This carriage turns a lead screw's rotation into a pull on two ropes that bend a camera probe. Datum: the screw's axis, at the carriage's mid-length.

- Stainless M6 × 1 screw; 4 mm guide rod parallel to it, 9.5 mm below.
- Ropes: on a line 10.5 mm above, 1 mm over and under it, leaving at both ends. They end on two plungers, 11.9 mm across with 1.2 mm flanges, pushed apart by a spring 11.6 mm across and 27.5 mm long. The carriage must hold this pack, put in from behind, with a DIN 472 12 × 1 circlip.
- Pull: 230 N either way; up to 310 N when the spring gives.
- A 6 × 3 mm magnet, 7 mm forward, its top 22.3 mm up. A rope passes at 23 mm.
- Equal carriages run alongside at 17 mm pitch; a base plate lies 14 mm below. A 6 mm post runs parallel to the screw, 21.5 mm up and 8.5 mm to one side or the other.
- 200 a year.

The piece is nut, slide and spring barrel in one, milled from phosphor bronze, which runs well on a stainless screw in grease. Thread, guide bore and barrel are cut in one set-up, so they stay parallel.

The ropes pull up to 11.5 mm above the screw and try to tip the carriage: 310 × 11.5 = 3.6 N m. A 22 mm long foot turns that into about 160 N at each end. It is 9 mm wide.

The barrel is 33.5 mm long, to hold the spring pack and circlip. At 15 mm wide it leaves 2 mm to the next carriage and 1.5 mm of wall beside and above its 12 mm bore; below, where it overhangs the foot, the wall is 1.2 mm, and 0.95 mm at the circlip's groove. The front plunger rests on a 1.2 mm floor with a 6 mm hole for the ropes. The barrel's upper edges are chamfered by 2.5 mm, and so clear the post by almost 2 mm. An 8 mm tower lifts the magnet to its height.

The part in FreeCAD (millimetres):

```python
"""Carriage. The nut of a lead screw, which lies along x. The barrel on its top holds a spring between two plungers, on a floor in front and a circlip behind; its tower carries the home magnet."""

import FreeCAD as App
import Part
from FreeCAD import Vector

ROD_Z = 98
SCREW_Z = 107.5
DRAWBAR_Z = 118
LEAD_D = 6
ROD_D = 4
CARRIAGE_L, CARRIAGE_STEM, CARRIAGE_FOOT_Z = 22, 9, 94
DRAWBAR_L, DRAWBAR_W, DRAWBAR_FOOT_Z, DRAWBAR_CHAMFER, DRAWBAR_BORE, DRAWBAR_FLOOR, DRAWBAR_MOUTH = 33.5, 15, 110.8, 2.5, 12, 1.2, 6
BORE_GROOVE_D, BORE_GROOVE_W, BORE_CLIP_T = 12.5, 1.1, 1  # DIN 472 12 x 1
PLUNGER_FLANGE = 1.2
RELEASE_SPRING = dict(wire=2.1, outer=11.6, active_coils=7, free_length=32.6, fitted_length=27.5)  # 170 N, and 310 N at the end of its release
TOWER, MAGNET, MAGNET_X, MAGNET_Z = 8, (6, 3), -7, 129.8
LEAD_IN = 0.3
UP, DOWN, FORE, AFT = Vector(0, 0, 1), Vector(0, 0, -1), Vector(-1, 0, 0), Vector(1, 0, 0)


def drill(point, way, d, depth):
    return Part.makeCylinder(d / 2, depth, Vector(*point), way)


def seat(body, point, way, d, depth, lead_in=LEAD_IN):
    """A bored or reamed hole with a lead-in."""
    body = body.cut(drill(point, way, d, depth))
    return body.cut(Part.makeCone(d / 2 + lead_in, d / 2, lead_in, Vector(*point), way))


DRAWBAR_AXIS, DRAWBAR_FOOT, TOWER_TOP = DRAWBAR_Z - SCREW_Z, DRAWBAR_FOOT_Z - SCREW_Z, MAGNET_Z - SCREW_Z
DRAWBAR_TOP = DRAWBAR_AXIS + DRAWBAR_W / 2
FLOOR_X = DRAWBAR_FLOOR - DRAWBAR_L / 2
BORE_CLIP_X = FLOOR_X + RELEASE_SPRING["fitted_length"] + 2 * PLUNGER_FLANGE
BORE_GROOVE_X = BORE_CLIP_X + BORE_CLIP_T - BORE_GROOVE_W

half = DRAWBAR_W / 2
barrel = [
    (-half, DRAWBAR_FOOT),
    (half, DRAWBAR_FOOT),
    (half, DRAWBAR_TOP - DRAWBAR_CHAMFER),
    (half - DRAWBAR_CHAMFER, DRAWBAR_TOP),
    (-half + DRAWBAR_CHAMFER, DRAWBAR_TOP),
    (-half, DRAWBAR_TOP - DRAWBAR_CHAMFER),
]
outline = Part.makePolygon([Vector(-DRAWBAR_L / 2, y, z) for y, z in barrel + barrel[:1]])
nut = Part.Face(outline).extrude(Vector(DRAWBAR_L, 0, 0))
stem = Part.makeBox(
    CARRIAGE_L, CARRIAGE_STEM, DRAWBAR_FOOT_Z - CARRIAGE_FOOT_Z,
    Vector(-CARRIAGE_L / 2, -CARRIAGE_STEM / 2, CARRIAGE_FOOT_Z - SCREW_Z),
)
tower = drill((MAGNET_X, 0, DRAWBAR_TOP), UP, TOWER, TOWER_TOP - DRAWBAR_TOP)
nut = nut.fuse(stem).fuse(tower).removeSplitter()

nut = nut.cut(drill((MAGNET_X, 0, TOWER_TOP), DOWN, MAGNET[0] + 0.1, MAGNET[1]))
nut = seat(nut, (DRAWBAR_L / 2, 0, DRAWBAR_AXIS), FORE, DRAWBAR_BORE, DRAWBAR_L - DRAWBAR_FLOOR)
nut = nut.cut(drill((FLOOR_X, 0, DRAWBAR_AXIS), FORE, DRAWBAR_MOUTH, DRAWBAR_FLOOR))
nut = nut.cut(drill((BORE_GROOVE_X, 0, DRAWBAR_AXIS), AFT, BORE_GROOVE_D, BORE_GROOVE_W))
nut = nut.cut(drill((-CARRIAGE_L / 2, 0, 0), AFT, LEAD_D, CARRIAGE_L))
nut = seat(nut, (CARRIAGE_L / 2, 0, ROD_Z - SCREW_Z), FORE, ROD_D + 0.03, CARRIAGE_L)

result = nut.removeSplitter()
Part.show(result)
```
